Four of these, at 90 degrees inside the mouth of a cryopump's copper radiation shield, carry the inlet louver and pass its heat on to the shield at about 80 K. The shield is 301 mm inside with a 1.52 mm wall; measured inward from its rim, the louver's four arms, each 12 mm wide with a 5 mm screw hole on a 287 mm circle, bear on the parts at 3.8 mm over indium washers 11 mm across, and the louver's outer ring, 272 mm across, has to pass between them. If the louver absorbed all the radiation entering the 712 cm² mouth, at 459 W/m², each part would carry 8 W; they work in high vacuum, where zinc and paint are barred, and 2,000 are needed a year.

Each lug is a short heat bridge with a thread in it. Oxygen-free copper keeps the drop small: 8 W over 7 mm from screw to shield, through 190 mm² at roughly 500 W/m K, costs about 0.6 K.

The outline is cut by laser from 9.53 mm plate, so 2,000 a year need no tooling. The outer side is an arc of 150.5 mm radius that lies flat against the shield, 20 mm wide, where it is soldered. Two M3 screws through the shield's wall hold it as well, so the solder isn't left to carry the louver alone.

The hole for the louver's M4 screw is tapped right through the plate. That gives it 2.4 diameters of thread, which soft copper needs. The two M3 holes are 12 mm apart and pass on either side of it with about 2 mm of metal between.

The inner side lies 138 mm from the axis, 2 mm outside the louver's ring. The lug is nickel plated, which keeps the copper from tarnishing and brings no zinc into the vacuum.

CAD program (CadQuery, mm):

```python
"""Shield lug.

The origin is on the axis of the louver's screw, 143.5 mm from the shield's axis, in the face
that the louver bears on, 3.8 mm inside the shield's rim. x points outward to the shield's wall, z deeper into the shield.
"""

from math import cos, radians, sin
import cadquery as cq

VESSEL_D = 324
SHIELD = (40, 150.5, 204, 90, 1.52, 20)
LUG_IN, LUG_R, LUG_W, LUG_T = 138, 143.5, 20, 9.53
LUG_SCREWS = [90 * k + side * 2.3 for k in range(4) for side in (-1, 1)]


def polar(radius, angle, z=0):
    return radius * cos(radians(angle)), radius * sin(radians(angle)), z


lug = (
    cq.Workplane("XY", origin=(LUG_IN - LUG_R, 0, 0))
    .box(LUG_W, LUG_W, LUG_T, centered=(False, True, False))
    .intersect(cq.Workplane("XY", origin=(-LUG_R, 0, 0)).circle(SHIELD[1]).extrude(LUG_T))
    .faces(">Z")
    .workplane(origin=(0, 0, 0))
    .hole(2 * 2)
)

for a in LUG_SCREWS[:2]:
    plane = cq.Plane(origin=(-LUG_R, 0, LUG_T / 2), xDir=(0, 0, 1), normal=polar(1, a))
    lug = lug.cut(cq.Workplane(plane).circle(1.5).extrude(VESSEL_D))

result = lug
```
